At the lowest point of a drone's spray tank, this part is the outlet to the pump, and is unscrewed by hand to drain the tank and clean its strainer. The neck points down: 42 mm across, 16 mm long, with a trapezoidal outside thread of 46 mm over the crests, 4 mm pitch, two turns starting 3 mm from the tank. A 2 mm rubber ring with a 26 mm hole seals on its end, squeezed by 0.3 mm. The strainer has a rim of 29 x 1.5 mm and a 24 mm collar that reaches 2 mm below it, and must come out with this part. A G1/4 elbow screws in from below. Crop chemicals fill it; 300 a year.

At 300 a year a mould with a threaded core isn't worth its price, and every face is round but for the flutes for grip. So it is turned from polypropylene rod, which stands the chemicals, and its coarse thread is chased in the same machine, where a driven tool mills the flutes too.

The bore is 43 mm and the groove 47 mm, 0.5 mm clear of the neck all round. Outside, 52 mm leaves 2.4 mm of wall at the thread. With the ring squeezed, the mouth stops 1 mm short of the tank. A wet glove would slip on a smooth outside, so a 12 mm cutter mills eight flutes, 8.3 mm wide and 2 mm deep, from the underside 10 mm up: there they lie beside the solid floor and leave the wall at the thread alone, which they would thin to 0.4 mm. The underside's chamfer is only 1 mm, so that 9 mm of each flute has its full depth; 4 mm would leave 6 mm.

The strainer's rim drops flush into a recess of 29.4 x 1.5 mm. The sealing ring has a smaller hole than the rim, so it lies on it and keeps the strainer in the cap. Below, a 24.3 mm bore takes the collar.

The floor is 12 mm thick. After the strainer's seat 8 mm remain for the G1/4 thread, six turns, which soft plastic needs to hold the elbow.

The part in CadQuery (millimetres):

```python
"""Sump cap. Screws off by hand to drain the tank, and brings the strainer out with it; a G1/4 elbow goes into its floor.
Drawn upside down: the mouth, which faces the tank, is at z = 0, and the floor is on top."""

import math
import cadquery as cq

LEAD_IN = 0.5
SUMP_NECK, SUMP_THREAD = (42, 16, 4, 27), (46, 4, 0.8, 3, 2)
THREAD_FLANK, THREAD_PLAY, GROOVE_PLAY, RELIEF_OVER = 15, 0.5, 0.4, 0.2
GASKET_T = 2
GASKET_SQUEEZE = 0.3
SUMP_D, SUMP_GAP, SUMP_FLOOR, SUMP_EDGE = 52, 1, 12, 1
FLUTES, FLUTE_DEPTH, FLUTE_L, FLUTE_CUTTER = 8, 2, 10, 12  # for a wet glove; beside the floor, clear of the thread
SUMP_RELIEF, STRAINER, STRAINER_SEAT, STRAINER_RIM = (9.5, 15), (24, 26), 4, (29, 1.5)  # the gasket keeps the strainer in the sump cap by its rim
PORT_THREAD = 13.16


def tan(a):
    return math.tan(math.radians(a))


def turning(points):
    """A half section, (radius, z), revolved about Z."""
    return cq.Workplane("XZ").polyline(points).close().revolve(360, (0, 0), (0, 1))


def helix(root, crest, pitch, tip, start, turns):
    """A right-hand trapezoidal thread about z, half a turn to each solid."""
    foot = tip + (crest - root + 1) * tan(THREAD_FLANK)
    section = [(root / 2 - 0.5, -foot / 2), (crest / 2, -tip / 2), (crest / 2, tip / 2), (root / 2 - 0.5, foot / 2)]
    path = cq.Wire.makeHelix(pitch, pitch / 2, root / 2)
    half = cq.Workplane("XZ").polyline(section).close().sweep(path, isFrenet=True)
    return [half.rotate((0, 0, 0), (0, 0, 1), 180 * k).translate((0, 0, start + k * pitch / 2)) for k in range(round(2 * turns))]


SUMP_ROOM = SUMP_NECK[1] + GASKET_T - GASKET_SQUEEZE - SUMP_GAP
SUMP_H = SUMP_ROOM + SUMP_FLOOR


def cap_groove(size, thread, mouth):
    """The groove for a neck's thread, in a cap whose mouth stands so high on the neck: bore, diameter, pitch, width, start. The lower flanks bear."""
    crest, pitch, tip, start, _ = thread
    rise = GROOVE_PLAY / 2 + THREAD_PLAY * tan(THREAD_FLANK) - 0.03
    return size[0] + 2 * THREAD_PLAY, crest + 2 * THREAD_PLAY, pitch, tip + GROOVE_PLAY, start - mouth + rise - pitch


SUMP_GROOVE = cap_groove(SUMP_NECK, SUMP_THREAD, SUMP_GAP)


def cap_thread(groove, relief):
    """The relief, a 45 degree chamfer to below the root at each end of the thread, and the half turns of groove that run between them."""
    bore, d, pitch, _, start = groove
    root, (low, high) = (d + RELIEF_OVER) / 2, relief
    depth = root - bore / 2 + LEAD_IN
    mouth = turning([(0, 0), (root, 0), (root - depth, depth), (0, depth)])
    run_out = turning([(0, low - depth), (root - depth, low - depth), (root, low), (root, high), (0, high)])
    turns = math.ceil(2 * (low + pitch / 3 - start) / pitch) / 2
    return [mouth, run_out, *helix(*groove, turns)]


SUMP_OUTSIDE = [(SUMP_D / 2 - LEAD_IN, 0), (SUMP_D / 2, LEAD_IN), (SUMP_D / 2, SUMP_H - SUMP_EDGE), (SUMP_D / 2 - SUMP_EDGE, SUMP_H)]
STRAINER_BORE, RIM_BORE = STRAINER[0] + 0.3, STRAINER_RIM[0] + 0.4
SUMP_INSIDE = [(SUMP_GROOVE[0] / 2, 0), (SUMP_GROOVE[0] / 2, SUMP_ROOM), (RIM_BORE / 2, SUMP_ROOM), (RIM_BORE / 2, SUMP_ROOM + STRAINER_RIM[1]),
               (STRAINER_BORE / 2 + LEAD_IN, SUMP_ROOM + STRAINER_RIM[1]), (STRAINER_BORE / 2, SUMP_ROOM + STRAINER_RIM[1] + LEAD_IN),
               (STRAINER_BORE / 2, SUMP_ROOM + STRAINER_SEAT), (PORT_THREAD / 2, SUMP_ROOM + STRAINER_SEAT), (PORT_THREAD / 2, SUMP_H)]

flutes = (
    cq.Workplane("XY", origin=(0, 0, SUMP_H - FLUTE_L))
    .polarArray(SUMP_D / 2 - FLUTE_DEPTH + FLUTE_CUTTER / 2, 180 / FLUTES, 360, FLUTES)
    .circle(FLUTE_CUTTER / 2)
    .extrude(FLUTE_L + 1)
)

cap = turning(SUMP_OUTSIDE + SUMP_INSIDE[::-1]).cut(flutes)
for waste in cap_thread(SUMP_GROOVE, SUMP_RELIEF):
    cap = cap.cut(waste)

result = cap
```
